- Closes the outlet under a drone's spray tank and leads the liquid on to the pumps.
- The tank's neck points down. It has an M50 x 3 outside thread, 19 mm long up from its end.
- A rubber gasket, 49.6 × 35.4 × 2.5 mm, seals on the neck's end and is squeezed to 2 mm. It also holds a suction filter.
- A hose tee screws in from below on the same axis: G1/4, thread 10 mm long.
- Crews unscrew it by hand, in wet gloves, to clean the filter.
- Pesticide mix stands on it all day, at 0.03 bar.
- Yearly need: 500.

Polypropylene resists the mix and is tough enough for a cap that gets dropped. The pressure is tiny, so the walls follow the threads and the moulding: a 2.5 mm floor, a skirt of about the same and 2.7 mm round the spout.

The skirt is 20 mm deep. Its thread stops 5 mm short of the seat, which leaves the gasket a plain, flat place. The spout reaches 12 mm below the seat and is tapped right through, so the tee's 10 mm thread fits in full.

Moulded threads would need a core that unscrews, too much tool for 500 a year. I mould the cap on a plain core and cut both threads afterwards in one chucking, which also keeps them on one axis.

Twelve ribs stand out to 60 mm across, for wet gloves. They run straight along the axis with 1° of draft, so they leave the mould without slides.

The part in CadQuery (millimetres):

```python
"""Outlet cap. From its seat, which looks up; the spout takes a G1/4 fitting."""

import math
import cadquery as cq

CAP_DEPTH = 20
OUTLET_D = 50
SPOUT_D = 13.16


def tan(degrees):
    return math.tan(math.radians(degrees))


r = OUTLET_D / 2
cap = (
    cq.Workplane("XZ")
    .polyline([(r, CAP_DEPTH), (r + 2.6, CAP_DEPTH), (r + 2.2, -2.5), (9.6, -2.5), (9.3, -12), (SPOUT_D / 2, -12), (SPOUT_D / 2, 0), (r, 0)])
    .close()
    .revolve(360, (0, 0), (0, 1))
    .edges("%CIRCLE")
    .edges(cq.selectors.RadiusNthSelector(-2))  # the outer edge of the underside
    .fillet(1.5)
)

# grip ribs, narrower toward the spout
rib_height = CAP_DEPTH + 0.5
lean = rib_height * tan(1)
rib = (
    cq.Workplane("XY", origin=(r + 3.1, 0, CAP_DEPTH))
    .rect(3.8, 3.2)
    .workplane(offset=-rib_height)
    .rect(3.8 - 2 * lean, 3.2 - 2 * lean)
    .loft(ruled=True)
)
for k in range(12):
    cap = cap.union(rib.rotate((0, 0, 0), (0, 0, 1), 360 * k / 12))

result = cap
```
